A satellite's solar panel swings open by 90° once, in orbit, and a spring has to drive it. Four are made a year. Positions are from the hinge axis, with the panel stowed upright.

- Friction, leads and a switch resist with 0.22 N m. At least twice that must be left at the open end.
- Stowed, it may give no more than 1 N m, because a faster panel hits its stop harder.
- A sleeve 16.5 mm across lies on the axis, and the hinge's knuckles stand 48 mm apart.
- The fixed end goes into a hole 3.2 mm wide, 9.5 mm below the axis and 22 mm to one side, in a wall that runs from 32 to 40 mm behind the axis.
- The moving end presses forward on the panel's leaf, on a face 11 mm in front of the axis that reaches 32 mm up.
- It works in vacuum, without grease.

The torque must fall little over 90°, which calls for many turns and a large wind-up. Stowed, the coil has 16.25 turns of 2.2 mm wire at a mean diameter of 20 mm. With E = 193 GPa the rate is E d⁴ / (64 D n) = 0.217 N m per radian.

Wound by 220° when stowed, it gives 0.83 N m. At the open end 130° remain, or 0.49 N m, which is 2.2 times the friction.

The model shows the spring wound, as stowed. Coiled to that shape it would give no torque there. It must be coiled with 16.25 - 220 / 360 = 15.64 turns, at a mean diameter of 20 × 16.25 / 15.64 = 20.8 mm and a pitch of 2.8 mm. Its moving leg then stands 220° from where it is drawn, turned the way the panel opens.

The pitch is 2.7 mm, so the turns stand 0.5 mm apart and do not rub. The coil is 46 mm long and fits between the knuckles. Inside it measures 17.8 mm, clear of the sleeve.

One leg is 38 mm long and ends inside the rear wall. The other reaches 26 mm up the leaf. Type 301 needs no plating. Its highest stress is 1.09 × 32 × 830 / (π × 2.2³) = 870 MPa, roughly half of what such wire bears.

The model, in FreeCAD:

```python
"""Hinge spring, drawn wound by 220 degrees, as stowed; this is not the shape to which it is coiled."""

import FreeCAD as App
import Part
from FreeCAD import Vector

SPRING_WIRE = 2.2
SPRING_R = 10
SPRING_TURNS = 16.25
SPRING_PITCH = 2.7
SPRING_LEGS = (38, 26)
SPRING_X = SPRING_TURNS * SPRING_PITCH / 2
UP, DOWN = Vector(0, 0, 1), Vector(0, 0, -1)


def tangent_arc(end, heading, leg):
    """An arc that leaves end along heading and runs out along leg, both unit vectors."""
    chord = heading + leg
    middle = end + chord * 0.5 + (heading - leg) * (chord.Length / (4 + 2 * chord.Length))
    return Part.Arc(end, middle, end + chord).toShape()


def spring_path():
    """The hinge spring's wire: a leg into the bracket, the coil, a leg into the leaf."""
    coil = App.Placement(Vector(SPRING_X, 0, 0), App.Rotation(DOWN, Vector(0, -1, 0), Vector(-1, 0, 0)))
    arcs = round(SPRING_TURNS / 0.75)
    height = 2 * SPRING_X / arcs
    turns = []
    for i in range(arcs):
        turn = Part.makeHelix(SPRING_PITCH, height, SPRING_R)
        turn.Placement = coil * App.Placement(Vector(0, 0, i * height), App.Rotation(UP, i * 360 * SPRING_TURNS / arcs))
        turns += turn.Edges

    start, end = turns[0], turns[-1]
    first = tangent_arc(start.valueAt(start.FirstParameter), start.tangentAt(start.FirstParameter) * -1, Vector(0, 1, 0))
    last = tangent_arc(end.valueAt(end.LastParameter), end.tangentAt(end.LastParameter), UP)
    first_end = first.valueAt(first.LastParameter)
    last_end = last.valueAt(last.LastParameter)
    return [
        [Part.makeLine(first_end + Vector(0, SPRING_LEGS[0] - 2, 0), first_end)],
        [first],
        turns,
        [last],
        [Part.makeLine(last_end, last_end + Vector(0, 0, SPRING_LEGS[1] - 2))],
    ]


pieces = []
for path in spring_path():
    start = path[0].FirstParameter
    profile = Part.Circle(path[0].valueAt(start), path[0].tangentAt(start), SPRING_WIRE / 2)
    pieces.append(Part.Wire(path).makePipeShell([Part.Wire(profile.toShape())], True, True))

spring = pieces[0].multiFuse(pieces[1:])

result = spring
Part.show(result)
```
